A cargo carrier's roller deck is flanked by lift-off covers of 4 mm sheet, whose inner lips guide the pallets. This part backs up one lip, so that a pallet's sideways push reaches the frame's side beam and doesn't bend the sheet. From the lip's back face the beam's web is 51 mm away; the cover is 1,418 mm long. Counted from the rollers' tops, openings in the lip reach 3 mm up and the underside of the cover's top lies 58 mm up. A laden pallet of 6,800 kg, braked sideways at 0.4 m/s², pushes with 2.7 kN at any point. The cover must still lift straight off, with the part on it. Yearly need: 50.

What's wanted is a strut as long as the lip, and plain flat bar does it: S235, 50 x 10 mm, sawn to 1,394 mm. Lying flat, its 50 mm width spans the gap and leaves 1 mm to the beam. Hot-rolled flat may be 1 mm over width and use all of that up, so the bar is ordered bright-drawn, to h11, which is never over 50 mm. The lip gives by that millimetre, then the bar bears on the web, yet the cover still lifts off freely.

Stress is no issue. If only 100 mm of length share the push, it is 2,700/(100 x 10) = 2.7 MPa, and a strut five times as wide as it is thick won't buckle. The 10 mm thickness fits easily between the roller openings and the cover's top, and gives a sound edge to weld to the sheet. The bar stops 12 mm short of each end of the cover. It has no holes, and it is coated together with the cover.

The model, in OpenSCAD:

```openscad
// Middle guide bar. The origin is the bar's middle, which lies 13 mm above the rollers' tops; Z is up.

$fn = 96;

SEAM = 2;  // between two covers
COVER_SEAM = 710;
GUIDE_BAR_W = 50;
GUIDE_BAR_T = 10;
COVER_MID_L = COVER_SEAM - SEAM / 2;  // the middle cover is bent in two halves, welded and ground flush
GUIDE_BAR_MID_L = 2 * COVER_MID_L - 24;

module flat_bar(length, width, thickness) {
    cube([length, width, thickness], center = true);
}

module middle_guide_bar() {
    flat_bar(GUIDE_BAR_MID_L, GUIDE_BAR_W, GUIDE_BAR_T);
}

middle_guide_bar();
```
